- Carries the forward-looking sensors and the slotted front grille of a small indoor vehicle.
- Measured from the floor under the vehicle's swivel axis, with the front toward −y and z up.
- Floor pan: top at z = 24, front edge at y = −192, M4 threads at x = ±110, y = −181.
- Grille: two struts, 14 mm square, end at y = −196, x = ±32, z = 59, with M4 threads.
- Two infrared sensors look forward at x = ±138, z = 92. Their M3 ears are 18.5 above and below; the plug is at the middle of the back.
- Two sonars at x = ±82, z = 92, with M3 holes 7 to each side and the plug 12 above the middle.
- Room: under z = 128, within x = ±185, and ahead of a circuit board at y = −163.
- Load: the grille's weight and light knocks; a bumper above takes pushes.
- 100 needed a year.

Everything mounts on one vertical plane and stands on a flat pan, so a single L of bent sheet is enough. The loads are small: 2 mm 5052 aluminium holds the grille, and laser cutting places all sensor holes in one setting.

The upright's front face lies at y = −196, where the struts end. It rises to z = 127 and stays 1 mm under the part above. The foot reaches back to y = −171, far enough for the two pan screws and 8 mm short of the board. At 330 mm the rail is wide enough for the outer sensors and keeps 20 mm from the limit at each end.

The sensor screws get 4.2 mm holes for pressed-in M3 nuts, so the sensors are screwed on from the front, before the grille. An 11 mm hole behind each socket lets its plug through. Plain 4.5 mm holes take the grille's screws from behind.

CAD program (build123d, mm):

```python
"""Sensor rail."""

import math
from build123d import *

X, Y, Z = Vector(1, 0, 0), Vector(0, 1, 0), Vector(0, 0, 1)
SIDES = (-1, 1)
CUT = Mode.SUBTRACT


def mirrored(*spots):
    """Each spot on the left and on the right."""
    return [(side * x, *rest) for x, *rest in spots for side in SIDES]


PITCH = {3: 0.5, 4: 0.7, 5: 0.8, 6: 1.0, 8: 1.25, 12: 1.75}
CLEAR = {3: 3.4, 4: 4.5, 5: 5.5, 6: 6.6, 8: 9.0}
CLINCH = {3: (4.2, 6.3, 1.5), 4: (5.4, 7.9, 2), 5: (6.4, 8.7, 2), 6: (8.7, 11, 4)}  # shank, body, height
PAN_T, PAN_Z = 4, 20
FLOOR = PAN_Z + PAN_T
HOUSING_T = 2
SENSOR_RAIL_Y, SENSOR_RAIL_TOP, SENSOR_RAIL_SCREWS = -196, 127, mirrored((110, -181))
NOSE_SLOTS = [(79, 30), (135, 26)]
NOSE_SENSOR_Z = 92
NOSE_SCREWS = mirrored((32, 59))
RANGER_EARS = 37
SONAR_PITCH = 24
SONAR_SCREWS = 14
PLUG_WAY = 11
hole_table = []  # every hole of the pieces built so far, for the shop's programs


def outline(*spots):
    """A face through corners (u, v), or (u, v, radius) where they are rounded."""
    points, runs = [Vector(*s[:2]) for s in spots], []
    for k, spot in enumerate(spots):
        at = points[k]
        if len(spot) < 3 or not spot[2]:
            runs.append([at])
            continue
        back, on = (points[k - 1] - at).normalized(), (points[(k + 1) % len(spots)] - at).normalized()
        half = math.acos(back.dot(on)) / 2
        reach = spot[2] / math.tan(half)
        runs.append([at + back * reach, at + (back + on).normalized() * (spot[2] / math.sin(half) - spot[2]), at + on * reach])
    edges = []
    for run, following in zip(runs, runs[1:] + runs[:1]):
        if len(run) == 3:
            edges.append(Edge.make_three_point_arc(*run))
        if (following[0] - run[-1]).length > 1e-6:
            edges.append(Edge.make_line(run[-1], following[0]))
    face = Face(Wire(edges))
    return face if face.normal_at().Z > 0 else -face


def bent(points, t, radius=None):
    """The section of a sheet along its middle line; the inside radius is one thickness unless it is given."""
    points, radius = [Vector(*p) for p in points], radius or t
    ways = [(b - a).normalized() for a, b in zip(points, points[1:])]
    skins = []
    for side in SIDES:
        skin = []
        for at, before, after in zip(points, ways[:1] + ways, ways + ways[-1:]):
            spot = at + Z.cross(before + after) * (side * t / 2 / (1 + before.dot(after)))
            turn = before.cross(after).Z
            skin.append((spot.X, spot.Y, 0 if abs(turn) < 1e-9 else radius if turn * side > 0 else radius + t))
        skins.append(skin)
    return outline(*skins[0], *skins[1][::-1])


def prism(face, axis, low, high, mode=Mode.ADD):
    """Extrudes a sketch along "x" (drawn in y and z), "y" (x and z) or "z" (x and y)."""
    plane, way = {"x": (Plane.YZ, X), "y": (Plane.XZ, Y), "z": (Plane.XY, Z)}[axis]
    return extrude(Pos(way * low) * (plane * face), amount=high - low, dir=way, mode=mode)


def seat(at, out, x=None):
    """The place of a piece whose z points out of its seat."""
    return Plane(origin=at, z_dir=out, x_dir=x).location


def drill(spots, along, d, depth, tap=False, blind=False, sink=0, ream=False):
    """Holes from spots on a face. A blind one ends in the drill's point, three pitches under its thread; sink: a countersink's diameter."""
    core = d - PITCH[d] if tap else d
    floor = depth + 3 * PITCH[d] if tap and blind else depth
    mouth = [(sink / 2, 0), (d / 2, (sink - d) / 2)] if sink else [(d / 2, 0)]
    end = [(core / 2, depth), (core / 2, floor)] if floor > depth else []
    cutter = Solid.revolve(Plane.XZ * outline((0, 0), *mouth, (d / 2, depth), *end, (0, floor + 0.3 * core * blind)), 360, Axis.Z)
    add([seat(spot, along) * cutter for spot in spots], mode=CUT)
    hole_table.extend(dict(at=Vector(spot), along=Vector(along), d=d, core=core, depth=depth, floor=floor, tap=tap, blind=blind, sink=sink, ream=ream) for spot in spots)


def on_z(spots, z, about=(0, 0)):
    return [(about[0] + u, about[1] + v, z) for u, v in spots]


def on_y(spots, y, about=(0, 0)):
    return [(about[0] + u, y, about[1] + v) for u, v in spots]


def ranger_holes(place, t):
    """Two holes for the clinch nuts under its ears, and a way for the plug."""
    inward = -place.z_axis.direction
    drill([(place * Pos(side * RANGER_EARS / 2, 0)).position for side in SIDES], inward, CLINCH[3][0], t)
    drill([place.position], inward, PLUG_WAY, t)


def sonar_holes(place, t):
    inward = -place.z_axis.direction
    drill([(place * Pos(0, side * SONAR_SCREWS / 2)).position for side in SIDES], inward, CLINCH[3][0], t)
    drill([(place * Pos(SONAR_PITCH / 2, 0)).position], inward, PLUG_WAY, t)


NOSE_SONARS, NOSE_RANGERS = ([seat((side * (x + 3), SENSOR_RAIL_Y, NOSE_SENSOR_Z), -Y, Z) for side in SIDES] for x, _ in NOSE_SLOTS)

y, z = SENSOR_RAIL_Y + HOUSING_T / 2, FLOOR + HOUSING_T / 2
with BuildPart() as rail:
    prism(bent([(y, SENSOR_RAIL_TOP), (y, z), (y + 24, z)], HOUSING_T), "x", -165, 165)
    drill(on_z(SENSOR_RAIL_SCREWS, FLOOR), Z, CLEAR[4], HOUSING_T)
    drill(on_y(NOSE_SCREWS, SENSOR_RAIL_Y), Y, CLEAR[4], HOUSING_T)
    for place in NOSE_RANGERS:
        ranger_holes(place, HOUSING_T)
    for place in NOSE_SONARS:
        sonar_holes(place, HOUSING_T)

result = rail.part
```
